The battery of a racing quadcopter, 0.2 kg and pressing with 20 N in a hard turn, is strapped onto this deck by two straps up to 16 mm wide, one near the middle and one through the rear uprights. With the origin at the centre of the electronics below and the nose toward −y, M3 screws hold it to 5 mm thick uprights at (±12.05, −29.5), (±14, 30) and (±14, 60.3) mm; the uprights also have stop faces at y = −32.7 and y = 63.6 mm. Propeller discs of 63.5 mm radius turn about (±84.5, −80.3) and (±86.5, 80.8) mm, aerials and leads are tied to the deck, and the battery lead may pass through it. Yearly need: 1,500, for outdoor use.

I treat the battery as 20 N in the middle of the 59.5 mm between front and middle screws: 298 N·mm. Four slanted slots lighten the plate and leave 22 mm of width at the worst place. At 2 mm thick that gives about 20 MPa, which phenolic laminate carries easily, and it does not shadow the aerials.

The plate is 38 mm wide, about 6 mm clear of the propeller discs. Recesses 1.4 mm deep in both sides stop the straps from creeping; the shorter still has over 17 mm of straight edge for a 16 mm strap.

Front and rear edges stop 0.3 mm from the uprights' faces, so the screws set the position and the faces only catch a crash. A 10.4 × 14.3 mm opening passes the battery lead, and six short slots and four small holes take ties. Everything is cut through, so the router finishes it in one set-up.

The model, in build123d:

```python
"""Top plate."""

import math
from build123d import *

CAMERA_W = 19  # micro FPV camera, M2 side threads
M3_CLEAR = 3.2
TOP_T = 2
UPRIGHT_T = 5
TOE_PLAY = 0.3
CAGE_GAP = CAMERA_W + 0.1  # between the front uprights; the camera slides in with 0.1 of play, and its screws draw them against it
FRONT_ROOT = ((CAGE_GAP + UPRIGHT_T) / 2, -29.5)
REAR_ROOT = (14, 30)
TIE_HOLES, TIE_HOLE_D = (33, 40), 2
CHEEK_STEP = -3.2
TAIL_SCREW = 30.3
BRACKET_LIP = 33.6
DECK_FRONT_Y, DECK_REAR_Y = FRONT_ROOT[1] + CHEEK_STEP + TOE_PLAY, REAR_ROOT[1] + BRACKET_LIP - TOE_PLAY
DECK_W, STRAP_W = 19, 17.6  # half widths, at the ears and in the strap recesses
SCALLOP = [(11, DECK_REAR_Y, 1), (3.6, 58.7, 5)]
TOP = [(2.8, -28.3, 3), (7.2, DECK_FRONT_Y, 1.5), (15, DECK_FRONT_Y, 2), (15.2, -28.3, 2), (DECK_W, -23, 2), (DECK_W, -11.4, 2), (STRAP_W, -9.2, 2),
       (STRAP_W, 12.6, 2), (DECK_W, 15.2, 2), (DECK_W, 31.2, 2), (STRAP_W, 33.7, 2), (STRAP_W, 52.6, 2), (DECK_W, 55, 2), (DECK_W, 62.5, 6),
       (18.4, 65.7, 0.7), (16.9, 65.7, 0.7), (16.9, DECK_REAR_Y, 0.8), *SCALLOP]
VENT, VENT_PITCH = [(2, -17.2, 0.8), (10, -11.8, 0.8), (10, -7.4, 0.8), (2, -12.8, 0.8)], 9.6
LEAD_OPENING = [(5.2, 8.5, 4.5), (5.2, 22.8, 3)]
TIE_SLOT, TIE_SLOT_X, TIE_SLOT_Y, TIE_SLOT_PITCH = (4.4, 2), 9, 43, 8


def rounded(corners):
    """A face from corners (x, y, radius)."""
    points, spans = [Vector(x, y) for x, y, _ in corners], []
    for k, (_, _, r) in enumerate(corners):
        here = points[k]
        back, on = (points[k - 1] - here).normalized(), (points[(k + 1) % len(points)] - here).normalized()
        half = math.radians(back.get_angle(on)) / 2
        spans.append((here + back * r / math.tan(half), here + (back + on).normalized() * r * (1 / math.sin(half) - 1), here + on * r / math.tan(half)))
    edges = []
    for (start, middle, end), following, (_, _, r) in zip(spans, spans[1:] + spans[:1], corners):
        if r:
            edges.append(Edge.make_three_point_arc(start, middle, end))
        if (following[0] - end).length > 1e-6:
            edges.append(Edge.make_line(end, following[0]))
    face = Face(Wire(edges))
    return face if face.normal_at().Z > 0 else -face


def both_sides(half):
    """The corners of a left half, and those of the right."""
    return half + [(-x, y, r) for x, y, r in reversed(half)]


def pairs(*places):
    """Each place on the left, and on the right."""
    return [(side * x, y) for x, y in places for side in (1, -1)]


ROOTS = pairs(FRONT_ROOT, REAR_ROOT)
TAILS = pairs((REAR_ROOT[0], REAR_ROOT[1] + TAIL_SCREW))
TIES = pairs((TIE_HOLES[0] / 2, -TIE_HOLES[1] / 2), (TIE_HOLES[0] / 2, TIE_HOLES[1] / 2))

with BuildPart() as plate:
    with BuildSketch():
        add(rounded(both_sides(TOP)))
        add(rounded(both_sides(LEAD_OPENING)), mode=Mode.SUBTRACT)
        with Locations((0, 0), (0, VENT_PITCH)):
            add(rounded(VENT), mode=Mode.SUBTRACT)
            add(rounded([(-x, y, r) for x, y, r in VENT]), mode=Mode.SUBTRACT)
        with Locations((0, TIE_SLOT_Y)), GridLocations(2 * TIE_SLOT_X, TIE_SLOT_PITCH, 2, 3):
            SlotOverall(*TIE_SLOT, rotation=90, mode=Mode.SUBTRACT)
    extrude(amount=TOP_T)
    for places, d in ((ROOTS + TAILS, M3_CLEAR), (TIES, TIE_HOLE_D)):
        with Locations(*places):
            Hole(d / 2)

result = plate.part
```
